Design the segment between the knuckle and the second joint of a prosthetic index finger, which a tendon closes and rubber hinges open. Measure from the middle of the knuckle hinge's web: x toward the tip, z toward the back of the finger.

- Hinges at x 0 and x 29.5. Each has a 1.6 mm web, 5.8 mm beads 6.1 mm either side of the joint, and a 1.6 mm fin that fills the gap above the web. In the middle it is slit 7.2 mm wide, from 1.8 mm off the joint outward. Over the last 1.2 mm before the slit the beads taper to 4.2 mm.
- Both joints pivot at z -0.8 and bend 80 degrees; the neighbours are cut back for half of that.
- The finger measures 24 × 24.5 mm at the knuckle (centre z 0.5) and 22 × 21.5 at the second joint (centre z 0).
- The tendon, two strands of 0.5 mm line, arrives at z -4.7 and goes on into the next segment at z -3.4. It pulls 90 N, and the second joint needs less leverage than the knuckle.
- One hundred are needed yearly, and hinges must be replaceable by hand.

Two hinges and a tendon have to share a piece only 27.9 mm long. PLA, printed standing on a joint face, needs no supports, and the tendon channel prints upright.

Each end has a 5.8 mm keyhole with a 1.6 mm neck, chamfered 0.4 mm so that the web slides in. A rib 7.2 mm wide stays in the middle of each keyhole. It fits the hinge's slit and stops the hinge from sliding out sideways. It also carries the tendon: near the second joint the 2.2 mm channel rises to the level of the keyhole and would break into it, but the rib leaves 2.5 mm on either side.

The channel runs from full leverage at the knuckle (z -4.7) to less at the second joint (z -2.8), which saves tendon travel. Its mouths are rounded to 1 mm so that the line meets no edge.

Both ends are cut back 40 degrees under the pivot, the other half of each joint's 80. That leaves 2.3 mm between keyhole and cut.

The model, in CadQuery:

```python
"""Index finger base."""

import math
import cadquery as cq

BEAD_D, BEAD_X, WEB_T, FIN_T = 5.8, 6.1, 1.6, 1.6
RIB_SHARE, RIB_X, RIB_R = 0.3, 1.8, 1.5  # the rib in the middle of each keyhole: of the digit's width, from the joint, and its round root
WAIST, WAIST_RAMP = 0.8, 1.2  # each bead tapers toward its rib
BEAD_ROOM, NECK_LEAD_IN = 4.8, 0.4  # kept free beside every keyhole for the drawn-out bead; the chamfer on the lips that the web slides between
PIVOT_Z = -WEB_T / 2  # a joint rolls on the underside of its web
FINGER_NOTCH = (40, 40)  # cut back under the web, behind and before the pivot
FULLNESS, SECTION_STEP = 2.4, 3.5  # of a digit's sections: 2 would be an ellipse
CHANNEL_D = 2.2
LIP_R = 1  # every mouth at a joint is rounded, so that the line slides over no edge and gains lever as the joint shuts
MID_JOINT_Z = -2.8  # of the channel at a finger's second joint, which needs less lever than the knuckle

BASE = 29.5  # from the first hinge to the second
ROWS = [(-12, 0, 0.5, 24, 25), (0, 0, 0.5, 24, 24.5), (15, 0, 0.5, 23.5, 23.5), (29.5, 0, 0, 22, 21.5), (37.5, 0, 0, 21.5, 20),
        (46, 0, -0.5, 21, 18.5), (54, -0.5, -2.8, 20.5, 17.5), (62, -1, -5.8, 20, 16.5), (70.5, -1.5, -7.8, 17, 12.5)]  # sections: x, y, z, width, height
DOME = 7.5  # length of the rounded tip
TENDON_Z = -4.7  # of its channel at the knuckle: as far under the web as still lets one draw of the wrist close it

WIDTH, HEIGHT = ROWS[1][3:]
RIB_WIDTH = RIB_SHARE * WIDTH
REACH, DEPTH = WIDTH + 5, 0.62 * HEIGHT  # how far a joint's cuts run across the digit and under its web


def oval(width, height, count):
    """Points round a digit's section (y, z), starting on its back."""
    turns = [2 * math.pi * k / count for k in range(count)]
    power = lambda v: math.copysign(abs(round(v, 9)) ** (2 / FULLNESS), v)
    return [(-width / 2 * power(math.sin(t)), height / 2 * power(math.cos(t))) for t in turns]


def digit_skin():
    """A digit's whole outer body: its segments, hinges and grip are cut from it."""
    xs = [row[0] for row in ROWS]
    spine, sizes = (cq.Edge.makeSpline([cq.Vector(row[0], *row[k:k + 2]) for row in ROWS], parameters=xs) for k in (1, 3))
    count = round(spine.Length() / SECTION_STEP)
    sections = []
    for k in range(count + 1):
        sections.append((spine.positionAt(k / count), spine.tangentAt(k / count), *sizes.positionAt(k / count).toTuple()[1:]))
    end, tip = spine.positionAt(1), spine.tangentAt(1)
    for turn in map(math.radians, (22, 42, 59, 73, 86)):
        sections.append((end + tip * (DOME * math.sin(turn)), tip, *(size * math.cos(turn) for size in ROWS[-1][3:])))
    wires = []
    for at, way, width, height in sections:
        plane = cq.Plane(at, cq.Vector(0, 0, 1).cross(way), way)
        points = [plane.toWorldCoords(p) for p in oval(width, height, 8)]
        wires.append(cq.Wire.assembleEdges([cq.Edge.makeSpline(points, periodic=True, parameters=list(range(9)))]))
    return cq.Workplane(obj=cq.Solid.makeLoft(wires))


def digit_bone(length):
    """A dog-bone that is slit to an H for the ribs."""
    half = [(BEAD_D / 2 - WAIST, RIB_WIDTH / 2), (BEAD_D / 2, RIB_WIDTH / 2 + WAIST_RAMP), (BEAD_D / 2, length / 2), (0, length / 2)]
    bead = (
        cq.Workplane("XY")
        .polyline(half + [(r, -y) for r, y in half[::-1]])
        .close()
        .revolve(360, (0, 0), (0, 1))
    )
    slits = (
        cq.Workplane("XY")
        .pushPoints([(-RIB_X - BEAD_X, 0), (RIB_X + BEAD_X, 0)])
        .rect(2 * BEAD_X, RIB_WIDTH)
        .extrude(BEAD_D, both=True)
        .edges("|Z")
        .fillet(RIB_R)
    )
    return (
        cq.Workplane("XY")
        .box(2 * BEAD_X, length, WEB_T)
        .union(bead.translate((-BEAD_X, 0, 0)))
        .union(bead.translate((BEAD_X, 0, 0)))
        .cut(slits)
    )


def hinge_room():
    """What a hinge takes out of the two pieces that it links: the keyholes, in which it is a tight fit, and the gap for the fin."""
    return (
        cq.Workplane("XY")
        .box(FIN_T + 2 * NECK_LEAD_IN, REACH, WEB_T + 2 * NECK_LEAD_IN)
        .edges("|Y")
        .chamfer(NECK_LEAD_IN)
        .union(cq.Workplane("XY").box(FIN_T, REACH, 1.2 * HEIGHT))
        .union(digit_bone(max(REACH, WIDTH + 2 * BEAD_ROOM)))
    )


def tendon_room():
    """The notches under a digit's joints, and the channels that open into them by rounded mouths."""
    behind, before = (math.tan(math.radians(angle)) for angle in FINGER_NOTCH)
    notch = (
        cq.Workplane("XZ", origin=(0, 0, PIVOT_Z))
        .polyline([(0, 0), (-DEPTH * behind, -DEPTH), (DEPTH * before, -DEPTH)])
        .close()
        .extrude(REACH / 2, both=True)
    )
    # The channel through a base segment, from notch to notch
    way = cq.Vector(BASE, 0, MID_JOINT_Z - TENDON_Z)
    channel = (
        cq.Workplane(cq.Plane((0, 0, TENDON_Z), (0, 1, 0), way))
        .circle(CHANNEL_D / 2)
        .extrude(way.Length)
    )
    return (
        notch.union(channel)
        .union(notch.translate((BASE, 0, 0)))
        .edges("%ELLIPSE")
        .fillet(LIP_R)
    )


between_joints = (
    cq.Workplane("YZ", origin=(FIN_T / 2, 0, 0))
    .rect(2 * REACH, 2 * REACH)
    .extrude(BASE - FIN_T)
)
hinge = hinge_room()

result = (
    digit_skin()
    .intersect(between_joints)
    .cut(hinge)
    .cut(hinge.translate((BASE, 0, 0)))
    .cut(tendon_room())
)
```
